Design the left-hand propeller for a research submersible, which has one such thruster. It should push equally well ahead and astern.

It runs behind the motor in a duct with a 164 mm bore, which has a rounded lip forward and a thin edge aft. The shaft is 10 mm across with two flats 8 mm apart, and the flats run 35 mm aft from the shoulder that the hub bears on. Beyond them is an M8 thread for a washer and lock nut. The motor gives 3.5 N m at 2,000 rpm, and up to 7 N m at low speed. We expect about 175 N of thrust.

It works in sea water down to 1,000 m and may hit weed or sand. We need two a year, and we'd like to try other pitches later without paying for tools.

Two a year, with other pitches to come, suits printing, and ASA stands sea water and sun. Four blades with a 160 mm pitch sweep 157 mm, which leaves about 3.4 mm to the duct.

Each section is the same fore and aft and on both faces, with edges rounded to 0.8 mm, so the blades themselves work alike both ways. The duct does not: its lip and the motor's place favour going ahead, so thrust astern will be lower and has to be measured. As drawn, the thruster therefore misses the equal push you ask for. To get it, the motor's speed ahead must be held down until the thrust matches that measured astern, which will be less than 175 N. The blades thin from 7 mm inside the hub to 3 mm at the tip. One blade carries 175 / 4 = 44 N about 35 mm outside the hub, which bends its root with 1.5 N m, about 13 MPa.

The hub is 40 mm across and 36 mm long, 1 mm longer than the flats, so the nut clamps it. Its bore has 0.3 mm of play on the shaft. The flats are the weak point: at 7 N m their edges would press with about 33 MPa if they fitted without play and worked alone. With this play the shaft turns about 3° and bears on its corners only, which press harder and can bite into the ASA at each reversal. The nut's friction has to share that load, and this needs testing.

CAD program (build123d, mm):

```python
"""Left propeller."""

import math
from build123d import *

PROP_HUB = 40
PROP_L = 36
PROP_PITCH = 160
BLADES = 4
PROP_SHAFT = 10
PROP_FLATS = 8
BLADE_SECTIONS = [(15, 32, 7), (30, 42, 5.5), (46, 50, 4.5), (62, 52, 3.6), (76, 42, 3)]  # radius, chord, thickness
BLADE_EDGE_R = 0.8  # both edges are round, so that the blades work alike both ways
UP = (Align.CENTER, Align.CENTER, Align.MIN)


def flatted(d, across, z, length, mode=Mode.ADD):
    """A shaft's section with two flats, which face along X."""
    with BuildSketch(Plane.XY.offset(z)) as section:
        Circle(d / 2)
        Rectangle(across, d, mode=Mode.INTERSECT)
    extrude(section.sketch, length, mode=mode)


def blade_section(chord, thickness):
    """Two arched flanks that run tangent into the two round edges."""
    nose, crest = chord / 2 - BLADE_EDGE_R, thickness / 2
    flank = (nose**2 + crest**2 - BLADE_EDGE_R**2) / (2 * (crest - BLADE_EDGE_R))
    x, y, _ = Vector(nose, 0) + Vector(nose, flank - crest).normalized() * BLADE_EDGE_R
    with BuildSketch() as section:
        with BuildLine():
            for s in (1, -1):
                ThreePointArc((s * x, -s * y), (s * chord / 2, 0), (s * x, s * y))
                ThreePointArc((s * x, s * y), (0, s * crest), (-s * x, s * y))
        make_face()
    return section.face()


sections = []
for radius, chord, thickness in BLADE_SECTIONS:
    place = Plane.YZ.offset(radius) * Pos(0, PROP_L / 2) * Rot(0, 0, -math.degrees(math.atan(PROP_PITCH / (2 * math.pi * radius))))
    sections.append(place * blade_section(chord, thickness))
with BuildPart() as blade:
    loft(sections)
with BuildPart() as screw:
    Cylinder(PROP_HUB / 2, PROP_L, align=UP)
    with PolarLocations(0, BLADES):
        add(blade.part)
    flatted(PROP_SHAFT + 0.3, PROP_FLATS + 0.3, 0, PROP_L, Mode.SUBTRACT)

result = screw.part
```
